- Job: at the tail of an indoor robot, hold the lower parts of two neighbouring plastic covers that pull off by hand.
- Datum: the line where the level of the floor plate's top meets the upright plane that the magnets pull on; sideways sizes run from the clip's middle.
- Floor plate: 5 mm aluminium, with two 5 mm holes 31 mm inboard of the plane and 10 mm to either side. Its edge runs askew, 3 to 19 mm inboard of the plane, so the clip stands out past it.
- Magnets: one on each cover, 15 mm across, centred 24 mm up and 9 mm to either side.
- Pegs: one on each cover, 6 mm thick, 12 mm up and 12 mm to either side. They reach 5 mm in past the plane and carry the covers' weight. The covers are curved but pulled straight back, so the pegs come off 18° askew to the clip.
- Indoor air, frequent removal.
- 400 a year.

Magnets need steel, so the clip is 2 mm DC01, cut by laser and bent once into an angle. It is then zinc plated, since bare DC01 rusts even in indoor air. The upright leaf is 32 mm high, just enough to back the magnets, whose upper edge lies at 31.5 mm. Its width of 48 mm leaves 6 mm of steel outside the peg holes.

Those holes are slots, 12 mm long and 7 mm high. The height gives a 6 mm peg only 0.5 mm each way, so the cover sits at the right level. The length gives 3 mm each way, and a peg that leaves at 18° shifts 5 × tan 18° = 1.6 mm sideways, so it does not bind. The slots end 15.5 mm up, 1 mm below the magnets, and start 8.5 mm up, clear of the bend.

The foot runs 40 mm inboard, which leaves 6.5 mm behind the two 5 mm rivet holes.

The part in build123d (millimetres):

```python
"""Foot clip, drawn upside down: the floor plate's top lies on z = 2, and heights above it run toward -z.

The magnets pull on the plane x = 0, and the foot runs inboard toward -x.
"""

import math
from build123d import *

X, Y, Z = Vector(1, 0, 0), Vector(0, 1, 0), Vector(0, 0, 1)
FAR = 1000  # reaches past any piece
THIN = 2
SHEET = 3
LINER = 1.5
BEND_R = {LINER: 2, THIN: 2, SHEET: 4}  # inside radius by thickness
RIVET_HOLE = 5
CLEAR = {3: 3.4, 4: 4.5, 5: 5.5, 6: 6.6, 8: 9}  # ISO 273
CLIP_LEG = 40
CLIP_DROP = 32
END_CLIP_W = 48
END_CLIP_RIVETS = [(-31, -10), (-31, 10)]
MAGNET_SPREAD = 9
PEG_D = 6
PEG_DROP = 12
PEG_SPREAD, PEG_SLOT = 12, (12, 7)  # the end covers come off askew to their clips, so those have slots
BLADE_T = 0.8
BEND_R[BLADE_T] = 3


def across(axis, at):
    """The sketch plane square to an axis. Its coordinates are (y, z), (x, z) or (x, y)."""
    return Plane.YZ.offset(at) if axis == X else Plane.XZ.offset(-at) if axis == Y else Plane.XY.offset(at)


def both(half):
    return -half, half


def tan(degrees):
    return math.tan(math.radians(degrees))


THROUGH = both(FAR)


def bosses(axis, span, d, spots=((0, 0),), mode=Mode.ADD):
    with BuildSketch(across(axis, span[0])) as sketch:
        with Locations(*spots):
            Circle(d / 2)
    extrude(sketch.sketch, span[1] - span[0], dir=axis, mode=mode)


def holes(axis, d, spots=((0, 0),), span=THROUGH):
    bosses(axis, span, d, spots, Mode.SUBTRACT)


def folded(plane, way, span, line, t):
    """Sheet that lies to the left of a line, is bent at the line's corners, and is drawn out over the span."""
    corners = [Vector(p) for p in line]
    normals = [Z.cross(b - a).normalized() for a, b in zip(corners, corners[1:])]
    mitres = [normals[0], *((m + n) / (1 + m.dot(n)) for m, n in zip(normals, normals[1:])), normals[-1]]
    behind = [corner + mitre * t for corner, mitre in zip(corners, mitres)]
    with BuildSketch(plane.offset(span[0] * way.dot(plane.z_dir))) as strip:
        Polygon(*corners, *behind[::-1], align=None)
        for k in range(1, len(corners) - 1):
            outer, inner = (corners[k], behind[k]) if normals[k - 1].cross(normals[k]).Z > 0 else (behind[k], corners[k])
            fillet(strip.vertices().sort_by_distance(outer)[0], BEND_R[t] + t)
            fillet(strip.vertices().sort_by_distance(inner)[0], BEND_R[t])
    extrude(strip.sketch, span[1] - span[0], dir=way)


def bent(axis, span, line, t):
    folded(across(axis, 0), axis, span, line, t)


width = END_CLIP_W
drop = CLIP_DROP
lean = 0
hole = RIVET_HOLE
spots = END_CLIP_RIVETS
slotted = True

with BuildPart() as clip:
    bent(Y, both(width / 2), [(drop * tan(lean), THIN - drop), (0, THIN), (-CLIP_LEG, THIN)], THIN)
    holes(Z, hole, spots)
    with BuildSketch(Plane((PEG_DROP * tan(lean), 0, THIN - PEG_DROP), Y, (1, 0, tan(lean)))):
        with GridLocations(2 * (PEG_SPREAD if slotted else MAGNET_SPREAD), 0, 2, 1):
            SlotOverall(*PEG_SLOT) if slotted else Circle(CLEAR[PEG_D] / 2)
    extrude(amount=SHEET, both=True, mode=Mode.SUBTRACT)

result = clip.part
```
